In a card-operated toy, this frame ties head, face and card reader together. z is from the table; x = y = 0 is the body's axis; the face looks to −y.

- Head: bosses end at z 107, (±39, −13) and (±38, 11); 2.6 × 10 screws from below.
- Tray: top at z 72. The same screws come up at (±25, ±33.5) and reach z 78. Round each stands a funnel for a leg, 2.5 mm high and 7.4 mm across at its bottom.
- Face: bosses end at y −41.5, x ±10, z 100; 2.2 × 6.5 screws from behind.
- Cards: 54 × 0.4 mm, dropping at y 22.5 from a throat that ends at z 122.5. Eight marks, 5.8 apart, 3.3 above the lower edge.
- Reader board: front at y 26.3, 2.2 × 6.5 screws at x ±30.4, z 111.2, the sensors' height. Its socket's eight pins stick out in front near z 118, from x −7 to 7, and need a window too. The card's rear face must lie 2.5 to 2.8 mm from it.
- Switch board: underside z 120.4. Children press hard at (0, −1.5); its lead drops at x 12.
- 100,000 a year.

The reading distance may vary by only 0.3 mm, so card guide and reader mount are one ABS moulding.

The guide is 55.4 × 2.4 mm at its floor. Five ramped ribs, 1.1 mm wide, lay the card toward the rear wall and leave 0.55 mm at their feet for its 0.4 mm. They stand beside the sensors' places, and each sensor looks through its own window of 4.4 × 5.2 mm. The card rests on the ribs' feet, 0.9 mm above the floor, clear of the floor's rounded corners; this puts the marks at z 111.2.

A 2 mm deck at z 105 joins the rest. Four legs, 7.2 mm at the foot, reach the tray and take 6 mm of screw; they are cored from above so that they don't sink. A post 5.2 mm across backs the switch board under the child's finger. Two gusseted tabs hold the face. A front slide forms the tabs, and a rear one the windows and screw holes.

CAD program (build123d, mm):

```python
"""Head frame. A deck whose front rim backs the face, with the card guide above it and four legs that stand in the board tray."""

import math
from build123d import *

UP = (Align.CENTER, Align.CENTER, Align.MIN)
CUT = Mode.SUBTRACT
DRAFT = 0.7
SLOPE = math.tan(math.radians(DRAFT))
PLATE = 2  # wall of the inner mouldings
LEAD_IN = 0.3
PLAIN_PIN = 6  # the deepest hole without draft
FAR = 70  # beyond the body on every side
SMALL_L = 6.5
SMALL_PILOT = 1.75
SMALL_CLEAR = 2.4
SMALL_BOSS = 4.6
CASE_L = 10
CASE_PILOT = 2.1
CASE_CLEAR = 2.9
FACE_SCREW_X, FACE_SCREW_Z = 10, 100
BUTTON_Y = -1.5
CARD_Y, CARD_SLOT_W, CARD_SLOT_T, CARD_WALL, CARD_GUIDE_Z = 22.5, 55.4, 2.4, 1.6, 122  # takes a 54 mm card
CARD_GAP, CARD_RIB_TOP = 0.55, 115  # ribs hold a 0.4 mm card 1.05 to 1.3 from the sensors
TOWERS = [(25, -33.5), (25, 33.5)]
TOWER_Z = 70
LEG_D = 7.2
LEG_BORE = 4.4
DECK_Z, DECK_R, DECK_FRONT, DECK_BACK, DECK_SCREWS = 105, 46.5, -41.5, 39.5, [(39, -13), (38, 11)]
TAB_W, TAB_H, GUIDE_ROOT_R, GUIDE_FLOOR_R = 11, 8.5, 1, 0.8
KEYS_Z = 120.4
READER_Y, READER_Z, READER_HOLE_X, READER_PITCH, READER_BITS = 26.3, 111.2, 30.4, 5.8, 8
SENSOR_WINDOW_W, SENSOR_WINDOW_H = 4.4, 5.2
PH = (2, 3.9, 4.5, 6, 8)
KEYS_PLUG, READER_PLUG = (12, 0), (0, 6.4)


def both_sides(*points):
    return [(side * x, *rest) for x, *rest in points for side in (1, -1)]


TRAY_TOP = TOWER_Z + PLATE
LEG_FLOOR = TOWER_Z + CASE_L
SENSORS = [(k - (READER_BITS - 1) / 2) * READER_PITCH for k in range(READER_BITS)]


def peg(d, root, tip, mode=Mode.ADD):
    """A round post or core pin along z: d across at its tip, and drafted from its root."""
    radii = d / 2 + abs(tip - root) * SLOPE, d / 2
    with Locations((0, 0, min(root, tip))):
        Cone(*(radii if root < tip else radii[::-1]), abs(tip - root), align=UP, mode=mode)


def fin(w, l, root, tip, mode=Mode.ADD, slope=SLOPE):
    """A rib or core blade along z: w by l at its tip, and drafted from its root."""
    grow = abs(tip - root) * slope
    with Locations(Location((0, 0, root), (90 if root < tip else -90, 0, 0))):
        Wedge(w + 2 * grow, abs(tip - root), l + 2 * grow, grow, grow, w + grow, l + grow, align=(Align.CENTER, Align.MIN, Align.CENTER), mode=mode)


def pilot(d, mouth, end):
    """A hole along z with a lead-in at its mouth; a deep one narrows inward, for draft."""
    depth = abs(end - mouth)
    with Locations(Location((0, 0, mouth), (0 if mouth < end else 180, 0, 0))):
        if depth > PLAIN_PIN:
            Cone(d / 2 + 0.03, d / 2 + 0.03 - 0.8 * SLOPE * depth, depth, align=UP, mode=CUT)
        else:
            Cylinder(d / 2, depth, align=UP, mode=CUT)
        Cone(d / 2 + LEAD_IN, d / 2, LEAD_IN, align=UP, mode=CUT)


def across(points):
    """A prism through the whole body from side to side, from (y, z) corners."""
    with BuildPart(mode=Mode.PRIVATE) as solid:
        with BuildSketch(Plane.YZ):
            Polygon(*points, align=None)
        extrude(amount=2 * FAR, both=True)
    return solid.part


READER_WINDOWS = [*[(x, SENSOR_WINDOW_W, READER_Z - SENSOR_WINDOW_H / 2, READER_Z + SENSOR_WINDOW_H / 2) for x in SENSORS],  # place, width, sill and lintel, for each sensor and for the socket's pins
                  (0, READER_BITS * PH[0] + 2, READER_Z + READER_PLUG[1] - 1, READER_Z + READER_PLUG[1] + 2)]


def card_ribs():
    """Ramps on the guide's front wall, between the sensors, that lay the card against the rear wall; it stands on their feet, above the floor's round corners."""
    top, root, crest, rear = DECK_Z + PLATE, CARD_Y - CARD_SLOT_T / 2 - 0.5, CARD_Y + CARD_SLOT_T / 2 - CARD_GAP, CARD_Y + CARD_SLOT_T / 2 + 0.5
    seat = top + GUIDE_FLOOR_R + 0.1
    with BuildPart(mode=Mode.PRIVATE) as ribs:
        with Locations((0, CARD_Y)):
            with GridLocations(2 * READER_PITCH, 0, READER_BITS // 2 + 1, 1):
                fin(1.1, 2 * CARD_SLOT_T, top - 0.5, CARD_GUIDE_Z)
        add(across([(root, top - 0.5), (rear, top - 0.5), (rear, seat), (crest, seat), (crest - (CARD_RIB_TOP - seat) * SLOPE, CARD_RIB_TOP), (root, CARD_GUIDE_Z - 0.5)]), mode=Mode.INTERSECT)
    return ribs.part


def tab_gussets():
    with BuildPart(mode=Mode.PRIVATE) as gussets:
        with Locations(*both_sides((FACE_SCREW_X, DECK_FRONT))):
            with GridLocations(TAB_W - 3, 0, 2, 1):
                fin(1.2, 3 * TAB_H, DECK_Z, DECK_Z - TAB_H)
        add(across([(DECK_FRONT + 1, DECK_Z), (DECK_FRONT + 1, DECK_Z - TAB_H + 2), (DECK_FRONT + TAB_H + 1, DECK_Z)]), mode=Mode.INTERSECT)
    return gussets.part


top, boss_top = DECK_Z + PLATE, READER_Z + SMALL_BOSS / 2 + 0.4
with BuildPart() as frame:
    with BuildSketch(Plane.XY.offset(DECK_Z)):
        Circle(DECK_R)
        with Locations((0, (DECK_FRONT + DECK_BACK) / 2)):
            Rectangle(2 * FAR, DECK_BACK - DECK_FRONT, mode=Mode.INTERSECT)
        with Locations(*both_sides(*DECK_SCREWS)):
            Circle(CASE_CLEAR / 2, mode=CUT)
        with Locations((KEYS_PLUG[0], BUTTON_Y)):  # way of the button lead
            RectangleRounded(13, 8, 2, mode=CUT)
        with Locations(*both_sides((15, -19))):
            RectangleRounded(22, 14, 4, mode=CUT)
    extrude(amount=PLATE)
    with Locations(*both_sides(*TOWERS)):
        peg(LEG_D, DECK_Z, TRAY_TOP)
        peg(LEG_BORE, top, LEG_FLOOR, CUT)
        pilot(CASE_PILOT, TRAY_TOP, LEG_FLOOR)
    with Locations((0, BUTTON_Y)):  # backs the button board under the large button
        peg(SMALL_BOSS + 0.6, top, KEYS_Z)
        peg(SMALL_BOSS - 2, DECK_Z, KEYS_Z - 1.4, CUT)
    with Locations((0, CARD_Y)):
        fin(CARD_SLOT_W + 2 * CARD_WALL + 0.4, CARD_SLOT_T + 2 * CARD_WALL, top, CARD_GUIDE_Z)
    fillet(frame.edges().filter_by(lambda e: abs((e @ 0.5).Z - top) < 0.01 and abs((e @ 0.5).Y - CARD_Y) < CARD_SLOT_T + CARD_WALL and abs((e @ 0.5).X) < READER_HOLE_X), GUIDE_ROOT_R)
    with Locations(*both_sides((READER_HOLE_X, READER_Y - 3.3))):
        fin(SMALL_BOSS - 0.3, 6.5, top, boss_top)
    with Locations((0, CARD_Y)):
        fin(CARD_SLOT_W, CARD_SLOT_T, CARD_GUIDE_Z, top, CUT)
        with Locations(Location((0, 0, CARD_GUIDE_Z), (-90, 0, 0))):  # the card's funnel
            Wedge(CARD_SLOT_W + 1.4, 1.5, CARD_SLOT_T + 1.4, 0.7, 0.7, CARD_SLOT_W + 0.7, CARD_SLOT_T + 0.7, align=(Align.CENTER, Align.MIN, Align.CENTER), mode=CUT)
    fillet(frame.faces().filter_by(Axis.Z).sort_by_distance((0, CARD_Y, top))[0].edges(), GUIDE_FLOOR_R)
    for x, width, sill, lintel in READER_WINDOWS:
        with Locations((x, CARD_Y, sill)):
            Box(width, 2 * CARD_SLOT_T, lintel - sill, align=(Align.CENTER, Align.MIN, Align.MIN), mode=CUT)
    add(card_ribs())
    with BuildSketch(Plane.XZ.offset(-DECK_FRONT)) as tabs:  # tabs for the face
        with Locations(*both_sides((FACE_SCREW_X, DECK_Z))):
            Trapezoid(TAB_W, TAB_H, 87, rotation=180, align=(Align.CENTER, Align.MIN))
        fillet(tabs.vertices().group_by(Axis.Y)[0], 2.5)
    tab = extrude(amount=-2 * PLATE, mode=Mode.PRIVATE)
    add(tab & across([(DECK_FRONT - 1, DECK_Z), (DECK_FRONT + PLATE + 0.05, DECK_Z), (DECK_FRONT + PLATE - 0.05, DECK_Z - 10), (DECK_FRONT - 1, DECK_Z - 10)]))
    add(tab_gussets())
    with Locations(Plane.XZ):
        with Locations(*both_sides((FACE_SCREW_X, FACE_SCREW_Z))):
            pilot(SMALL_CLEAR, -DECK_FRONT, -DECK_FRONT - 2 * PLATE)
        with Locations(*both_sides((READER_HOLE_X, READER_Z))):
            pilot(SMALL_PILOT, -READER_Y, SMALL_L - 1 - READER_Y)

result = frame.part
```
